- Packing weight under a cradle that turns about a level axis. It offsets heavier payloads: one plate for every further 10 g, whose centre lies 12 mm above the axis.
- Stack, downward from 9 mm below the axis: two to ten plates, then a 33 g counterweight 6 mm thick, 36 × 20 mm.
- Two M3 screws, 27 mm apart across the axis, go up through the stack. Stack and weight must slide together 4 mm either way along the axis.
- The cradle turns inside a frame 34 mm from the axis. Along the axis there is 44 mm between the cradle's hubs.
- Plates are added or taken out by the user.
- 200 a year with the usual payload.

Each step of payload adds 10 g × 12 mm = 120 g mm. A plate answers it twice: by its own weight, and by pushing the counterweight further from the axis.

In 1 mm brass sheet, 36 × 20 mm with its slots cut out, a plate weighs 5.5 g. The third plate adds 5.5 × 11.5 + 33 × 1 = 96 g mm, the tenth 135 g mm. All eight steps together come within 4% of what is needed. The worst stage between leaves 64 g mm, or 0.6 mN m.

C260 sheet is laser cut. The outline matches the counterweight's, with 2 mm corners for handling, so the stack slides and clamps as one block.

Two slots, 3.4 mm wide with 8 mm between their end centres, give the M3 screws the 4 mm of travel either way. They leave 4.3 mm of brass at each end.

The part in CadQuery (millimetres):

```python
"""Balance plate. The origin is the middle of its upper face; Z points down, Y along the cradle's axis."""

import cadquery as cq

CLEAR = {2: 2.2, 2.5: 2.7, 3: 3.4, 4: 4.5}
WEIGHT_W = 36
WEIGHT_L = 20
WEIGHT_R = 2
WEIGHT_SLIDE = 4
SHEET_T = 1
WEIGHT_PITCH = 27


plate = (
    cq.Workplane("XY")
    .rect(WEIGHT_W, WEIGHT_L)
    .extrude(SHEET_T)
    .edges("|Z")
    .fillet(WEIGHT_R)
)

slots = (
    cq.Workplane("XY")
    .rarray(WEIGHT_PITCH, 1, 2, 1)
    .slot2D(2 * WEIGHT_SLIDE + CLEAR[3], CLEAR[3], 90)
    .extrude(SHEET_T)
)

result = plate.cut(slots)
```
